A robot's wrist head tilts between two cheeks, and this part ends its travel at ±120°. It is fixed in one cheek and reaches into an arc groove in the head.

Sizes, counted inward from the cheek's outside face:
- cheek of cast aluminium (yield 165 MPa), 0 to 7 mm, with a 12 H7 hole 35 mm from the tilt axis, chamfered 0.5 mm at the outside face;
- free gap, 7 to 8 mm;
- groove 11 mm wide, 8 to 12 mm, its floor at 12.

A polyurethane sleeve, 10 mm outside, 6 mm bore and 4.5 mm long, fits on the part and touches the groove's ends. Outside the cheek, a bearing flange reaches 26.5 mm from the axis.

The drive can push with 43 N m; its top speed is 390°/s. The part must not work its way into the groove. 300 a year.

At 35 mm from the axis, 43 N m becomes 1.23 kN. It acts about 2.75 mm from the cheek, so a 6.3 mm stem bends with 1,230 × 2.75 / 24.5 = 138 MPa. C45 carries that easily. The sleeve's bore is 6 mm, so the extra 0.3 mm stretches it and keeps it on.

The stem is 4.5 mm long, like the sleeve. It ends 0.5 mm short of the groove's floor.

In the cheek the pin grows to 12.03 mm and is pressed in. Over the 6 mm of depth left between the chamfers, the aluminium bears about 124 MPa, against a yield of 165. A shank as thin as the stem would roughly double that.

A collar 15 mm across and 1.5 mm thick stops the pin at the outside face, so it can't move into the groove. It clears the bearing flange by 1 mm.

All steps share one axis, so the part is turned from both ends. A hit at full speed still has to be tested.

The part in CadQuery (millimetres):

```python
"""Wrist stop pin. The cheek's outside face is z = 0 and z counts outward, so the shank and stem lie at negative z."""

import cadquery as cq

GAP = 1
LEAD_IN = 0.5
PRESS = 0.03
STOPS = {"J5": dict(pin=12, deep=4)}
STOP_COLLAR, STOP_PLAY, STRETCH = 1.5, 0.5, 0.3
WRIST_STEM = 6
FOREARM_SIDE = 50
WRIST_IN = 43
WRIST_WEB = FOREARM_SIDE - WRIST_IN
WRIST_SLEEVE_LONG = STOPS["J5"]["deep"] + GAP - STOP_PLAY

stem = (
    cq.Workplane("XY", origin=(0, 0, -WRIST_WEB - WRIST_SLEEVE_LONG))
    .circle((WRIST_STEM + STRETCH) / 2)
    .extrude(WRIST_SLEEVE_LONG)
    .faces("<Z").edges().chamfer(LEAD_IN)
)
shank = (
    cq.Workplane("XY", origin=(0, 0, -WRIST_WEB))
    .circle((STOPS["J5"]["pin"] + PRESS) / 2)
    .extrude(WRIST_WEB)
    .faces("<Z").edges().chamfer(LEAD_IN)
)
collar = (
    cq.Workplane("XY")
    .circle(STOPS["J5"]["pin"] / 2 + STOP_COLLAR)
    .extrude(STOP_COLLAR)
    .edges("%CIRCLE").chamfer(LEAD_IN)
)

result = shank.union(stem).union(collar)
```
